We need the foot of a welded pedestal that carries an industrial robot arm. All positions are from the plate's centre. A square column, 380 mm outside with 12 mm walls, is welded on top in the middle. Eight 20 mm ribs run outward from it, two on each side, in line with the column's side faces; their feet end 410 mm out. The floor has eight M20 bonded anchors at the corners and mid-sides of a 720 mm square.

The worst case is an emergency stop, which tips the pedestal with about 9,000 N m. The whole machine weighs about 7 kN. The site allows a footing 1,000 mm square. The floor is a metalworking shop's, with oil, dust and passing feet. Build rate: 1,000 a year.

The plate must spread a tipping moment into anchors whose places are given. The worst case is tipping toward a corner, where one anchor pulls with 9,000 × 0.509 / 0.778 = 5.9 kN.

Every anchor's centre is 170 mm from the nearest wall or rib. At a corner the plate beside a rib is 225 mm wide. At 20 mm thickness it bends with 5,900 × 170 / 15,000 = 67 MPa, even if one rib takes it all, which suits plain S235.

The outline is 830 mm square. That leaves 5 mm beyond the ribs' feet for the weld, and 43 mm of steel between the mid-side holes and the edge. The corners are cut by 45 mm, which removes the points people would kick and still leaves 34 mm beside the corner holes. The holes are 24 mm, so that anchors set slightly off still enter.

It is a flat blank with round holes, so laser cutting makes it in one step. The upper edge is then broken by 0.4 mm for hands and paint.

CAD program (CadQuery, mm):

```python
"""Floor plate."""

import cadquery as cq

CLEARANCE = {3: 3.4, 4: 4.5, 5: 5.5, 6: 6.6, 8: 9, 10: 11, 12: 13.5, 16: 17.5, 20: 24}
EDGE_BREAK = 0.4  # on cut edges that a hand meets
FLOOR_PLATE, FLOOR_THICK, FLOOR_CORNER = 830, 20, 45
ANCHOR_SPAN = 720
ANCHORS = tuple((i * ANCHOR_SPAN / 2, j * ANCHOR_SPAN / 2) for i in (-1, 0, 1) for j in (-1, 0, 1) if i or j)


plate = (
    cq.Workplane("XY")
    .box(FLOOR_PLATE, FLOOR_PLATE, FLOOR_THICK, centered=(True, True, False))
    .edges("|Z")
    .chamfer(FLOOR_CORNER)
    .faces(">Z")
    .edges()
    .chamfer(EDGE_BREAK)
    .faces(">Z")
    .workplane()
    .pushPoints(ANCHORS)
    .hole(CLEARANCE[20])
)

result = plate
```
